A curtain robot drives itself with one small wheel pressed up against a rod or rail. The hub joins the wheel's steel axle to its soft tyre.
- Axle: knurled seat, 5 mm in diameter and 12 long, centred on the wheel's mid-plane. The hub must never turn or creep on it.
- Tyre: 26 mm outside and 18 wide, moulded over the hub afterwards.
- On one side a bearing housing, 12.2 mm in diameter, reaches to 7.4 mm from the mid-plane; the wall round it stands at 10, and a gear pin's boss on that wall reaches to 9.3.
- Load: 64 N radially, near both edges of the tyre when the rail is slotted. Torque: up to 0.6 N m, both ways.
- Dry rooms, up to 50 °C.
- 60,000 hubs a year.

A bearing housing reaches inside the wheel's width, so the hub is dished: a boss, a thin web and a rim. The boss covers the full 12 mm of knurl and ends 1.4 mm short of the housing. Inside the rim there is 2.6 mm of room round it.

PA6 is moulded directly over the axle, so it fills the knurl and needs no press fit that could creep. At 0.6 N m the shear there is only 240 N over 188 mm², or 1.3 MPa.

The rim is 21 mm across, which leaves 2.5 mm for the tyre. It is 1.6 to 1.9 mm thick and stands on a central web of 2 mm, so both edges are carried alike.

Eight keys, 5 mm long and 2 wide, stand 0.8 proud of the rim. They pass about 7 N each at peak torque, so the tyre does not rely on its bond alone. The mould parts through the web, and its gate sits on a key, where the tyre hides it.

The model, in CadQuery:

```python
"""Wheel hub."""

import cadquery as cq

WALL = 2
WHEEL_W = 18
HUB_D = 21
HUB_KEYS = 8
HUB_KEY = (1.6, 2, 5)
AXLE_SEAT_D = 5
AXLE_SEAT_L = 12


def make_hub():
    """Moulded on the knurled seat of the axle; keys on its rim hold the tyre."""
    rim, half, bore, web, end = HUB_D / 2, WHEEL_W / 2, AXLE_SEAT_D / 2, WALL / 2, AXLE_SEAT_L / 2
    side = [(bore, end), (bore + 1.9, end), (bore + 2, web), (rim - 1.9, web), (rim - 1.75, half), (rim - 0.15, half)]
    hub = (
        cq.Workplane("XZ")
        .polyline([*side, (rim, 0), *((r, -z) for r, z in side[::-1])])
        .close()
        .revolve(360, (0, 0, 0), (0, 1, 0))
    )
    keys = cq.Workplane("XY").polarArray(rim, 0, 360, HUB_KEYS).box(*HUB_KEY)
    return hub.union(keys)


result = make_hub()
```
